Cover for the radio receiver on the roof of a racing quadcopter, low in drag, 300 a year.

Datum: centre of the roof plate's top face, nose toward -y. Four M3 screws with 5.7 mm heads hold the cover at (±12, -23.5) and (±10.5, 25.5); 8 mm of each screw must stay below the cover's seat. The plate's edge is a 4 mm round about each screw. At each side a hollow of 20 mm radius leads from the front round into a straight edge at x = ±14.5, which runs to the rear round; hollows of 16 mm in front and 13 mm behind join left to right.

The receiver measures 20 x 12 x 5 mm. A lens guard, 17.8 mm across, rises forward at 45 degrees on an axis through y = -30.8, z = -13.2. An antenna holder, 17.6 mm across, has its rim centred at y = 36.2, z = 1.5 and points backward, 35 degrees up. Height is limited to 20 mm.

It should take a 50 N knock from above and 60 °C in a parked car.

A smooth dome in small numbers suits filament printing, and PETG stands the heat. It prints dome up on its rim, and the support comes out through the open underside.

The dome follows the plate's outline and rises to 14 mm. Inside it is hollow, with walls of about 1.8 mm, which leaves ample height over a 5 mm receiver. The nose carries on to y = -30.5 and is cut by an arch of 9.6 mm radius, parallel to the lens guard's axis and 5.1 mm above it. At the tail a hollow of 11 mm radius clears the antenna holder.

Each screw sits in a 6.4 mm pocket on a 2 mm floor, so a 10 mm screw leaves the 8 mm below. The floor limits the tightening: 0.12 N m gives 200 N, and on 16.4 mm² under the head that is 12 MPa, which PETG bears without yielding. At 60 °C the floor still creeps and the clamp force fades, so each screw also gets a drop of removable threadlocker, put into the thread below the plate and kept off the PETG, which it can crack.

The part in build123d (millimetres):

```python
"""Pod."""

import math
from build123d import *

PAD_T = 4  # the frame's layers from the floor up, to the roof plate's top face at POD_Z
PLATE_T = 2
ARM_T = 5
STANDOFF_L = 25
BOTTOM_Z = PAD_T
ARM_Z = BOTTOM_Z + PLATE_T
MID_Z = ARM_Z + ARM_T
DECK_Z = MID_Z + PLATE_T
TOP_Z = DECK_Z + STANDOFF_L
POD_Z = TOP_Z + PLATE_T
FRONT_POST = (12, -23.5)
REAR_POST = (10.5, 25.5)
POSTS = [(side * x, y) for x, y in (FRONT_POST, REAR_POST) for side in (1, -1)]
LAND_R = 4  # the edge's round about each screw
TOP_FRONT_R, TOP_REAR_R, TOP_FLARE_R = 16, 13, 20
CAMERA_TILT = 45
CAMERA_Y, CAMERA_Z = -30.8, DECK_Z + 13.8
POD_ROWS = ((-32, 9, 1.2), (-28, 11, 5.2), (-23, 13.1, 9), (-16, 15.2, 12.1), (-8, 16.3, 13.6), (0, 16.7, 14),
            (8, 16.6, 13.7), (16, 15.7, 12.5), (23, 14.1, 10), (31, 11.4, 4))
POD_SINK = 1  # the sections' middle lies this far under the rim
POD_WALL = 1.8
POD_EAR_T, POD_POCKET_D, POD_HOLE_D, POD_EDGE_R = 2, 6.4, 3.4, 0.3
POD_NOSE_Y = -30.5
ARCH_R, ARCH_RISE = 9.6, 5.1  # the arch over the hood, about a line this far above the optical axis
POD_REAR_R = 11  # the hollow that clears the antenna cup


def polar(r, angle, x=0, y=0):
    return x + r * math.cos(math.radians(angle)), y + r * math.sin(math.radians(angle))


CAMERA_AXIS = Location((0, CAMERA_Y, CAMERA_Z), (90 - CAMERA_TILT, 0, 0))


def hollow(a, b, r):
    """The concave round of radius r that touches the rounds a and b. A round is (x, y, radius), negative if concave."""
    reach_a, reach_b, span = a[2] + r, b[2] + r, math.dist(a[:2], b[:2])
    turn = math.acos((reach_a**2 + span**2 - reach_b**2) / (2 * reach_a * span))
    return *polar(reach_a, math.degrees(math.atan2(b[1] - a[1], b[0] - a[0]) - turn), *a[:2]), -r


def mirrored(rounds):
    return [(-x, y, r) for x, y, r in reversed(rounds)]


def outline(rounds):
    """The face whose edge runs anticlockwise over these rounds and their common tangents."""
    normals = []
    for a, b in zip(rounds, rounds[1:] + rounds[:1]):
        lean = round((a[2] - b[2]) / math.dist(a[:2], b[:2]), 12)
        normals.append(math.degrees(math.atan2(b[1] - a[1], b[0] - a[0]) - math.acos(lean)))
    with BuildSketch(mode=Mode.PRIVATE) as sketch:
        with BuildLine():
            for k, (x, y, r) in enumerate(rounds):
                enter, leave, after = normals[k - 1], normals[k], rounds[(k + 1) % len(rounds)]
                sweep = (leave - enter) % (360 if r > 0 else -360)
                ThreePointArc(*[polar(r, enter + share * sweep, x, y) for share in (0, 0.5, 1)])
                tangent = polar(r, leave, x, y), polar(after[2], leave, *after[:2])
                if math.dist(*tangent) > 1e-4:
                    Line(*tangent)
        make_face()
    return sketch.sketch


def symmetric(side, front_r, rear_r):
    """A plate from the rounds of its left side, with a concave front and rear edge."""
    other = mirrored(side)
    return outline(side + [hollow(side[-1], other[0], rear_r)] + other + [hollow(other[-1], side[0], front_r)])


def top_outline(rear_r=TOP_REAR_R):
    x = REAR_POST[0] + LAND_R + TOP_FLARE_R
    y = FRONT_POST[1] + math.sqrt((LAND_R + TOP_FLARE_R) ** 2 - (x - FRONT_POST[0]) ** 2)
    return symmetric([(*FRONT_POST, LAND_R), (x, y, -TOP_FLARE_R), (*REAR_POST, LAND_R)], TOP_FRONT_R, rear_r)


def dome(wall=0):
    """The pod's skin, or with a wall the room inside it, which leaves the nose solid."""
    rows = POD_ROWS[1:] if wall else POD_ROWS
    with BuildPart(mode=Mode.PRIVATE) as body:
        for k, (y, half, high) in enumerate(rows):
            before, after = rows[max(k - 1, 0)], rows[min(k + 1, len(rows) - 1)]
            slope = (after[2] - before[2]) / (after[0] - before[0])
            with BuildSketch(Plane.XZ.offset(-y)):
                with Locations((0, -POD_SINK)):
                    Ellipse(half - wall, high + POD_SINK - wall * math.hypot(1, slope))
        loft()
    return body.part


arch = Plane(Pos(0, 0, -POD_Z) * CAMERA_AXIS * Pos(0, ARCH_RISE, 0))
high = 2 * max(row[2] for row in POD_ROWS)
ears = top_outline(POD_REAR_R)
with BuildSketch() as plan:
    add(ears)
    with Locations((0, POD_NOSE_Y)):
        Rectangle(2 * FRONT_POST[0], FRONT_POST[1] + LAND_R - POD_NOSE_Y, align=(Align.CENTER, Align.MIN))
with BuildSketch() as inside:
    add(ears)
    offset(amount=-POD_WALL)
    with Locations(*POSTS):
        Circle(POD_POCKET_D / 2 + POD_WALL, mode=Mode.SUBTRACT)
with BuildPart() as room:  # open below, for the radio receiver on the top plate
    add(dome(POD_WALL))
    extrude(inside.sketch, high, dir=(0, 0, 1), mode=Mode.INTERSECT)
    with Locations(arch):
        Cylinder(ARCH_R + POD_WALL, 2 * high, mode=Mode.SUBTRACT)
with BuildPart() as pod:
    add(dome())
    extrude(plan.sketch, high, dir=(0, 0, 1), mode=Mode.INTERSECT)
    extrude(ears, POD_EAR_T, dir=(0, 0, 1))
    with Locations(arch):
        Cylinder(ARCH_R, 2 * high, mode=Mode.SUBTRACT)
    add(room.part, mode=Mode.SUBTRACT)
    with Locations(*[(x, y, high) for x, y in POSTS]):
        CounterBoreHole(POD_HOLE_D / 2, POD_POCKET_D / 2, high - POD_EAR_T)
    fillet(pod.edges(Select.LAST).filter_by(GeomType.BSPLINE).filter_by_position(Axis.Z, 2 * POD_EAR_T, high), POD_EDGE_R)

result = pod.part
```
